Four of these stand between a jack stand's legs and the floor.

- Datum: the stand's vertical axis, at floor level.
- Each leg is a corner of two 3.42 mm structural steel walls that lean inward. At the foot, one wall lies between x = 73.8 and 77.0 and runs from the corner in to y = 52.5. The other lies between y = 83.7 and 86.8 and runs in to x = 48. The other three legs mirror this one.
- Load: 5.5 kN on the most loaded foot. Mean pressure on the floor at most 5 N/mm².
- The stand may cover 200 x 200 mm of floor.
- Concrete or asphalt, wet and salty at times; no sharp outer corners.
- 240,000 a year, so one part should serve all four corners.

At 5 N/mm² the most loaded foot needs 1,100 mm². I give it about 1,280, which brings the pressure to 4.3.

The pad is a flat blank of 2.66 mm structural steel, S355, which welds to the leg. It measures 39 x 44 mm, with its outer corner at 81 and 89.5 mm from the axis. That leaves 4.0 and 2.7 mm outside the two walls for a weld bead, and 6 to 7 mm past the end of each wall.

The inner corner carries no wall, so I cut it off on a slant and leave tongues 13 mm wide under the wall ends. The outer corner is rounded to 12 mm, the others to 2 mm.

Left- and right-hand corners are mirror images. Because the pad is plain on both sides, two of the four are simply turned over, and a single blanking die makes them all, each in one stroke.

The model, in OpenSCAD:

```openscad
/* Foot pad. Its origin is the outer corner before rounding, at floor level; the stand's axis lies at x = -81, y = -89.5. */

$fn = 96;

PAD_T = 2.66; // 12 gauge
PAD_W = 39;
PAD_L = 44;
PAD_TIP = 13;
PAD_R = 12;
// [x, y, corner radius]
PAD_OUTLINE = [
    [0, 0, PAD_R],
    [-PAD_W, 0, 2],
    [-PAD_W, -PAD_TIP, 2],
    [-PAD_TIP, -PAD_L, 2],
    [0, -PAD_L, 2]
];

function xy(c) = [c[0], c[1]];
function unit(v) = v / norm(v);

// Convex outline with its own radius at each corner
module rounded_outline(corners) {
    n = len(corners);
    hull()
        for (i = [0 : n - 1]) {
            p = xy(corners[i]);
            r = corners[i][2];
            u = unit(xy(corners[(i + n - 1) % n]) - p);
            v = unit(xy(corners[(i + 1) % n]) - p);
            // centre of the circle tangent to both sides
            translate(p + (u + v) * r / abs(cross(u, v)))
                circle(r = r);
        }
}

module pad() {
    linear_extrude(height = PAD_T)
        rounded_outline(PAD_OUTLINE);
}

pad();
```
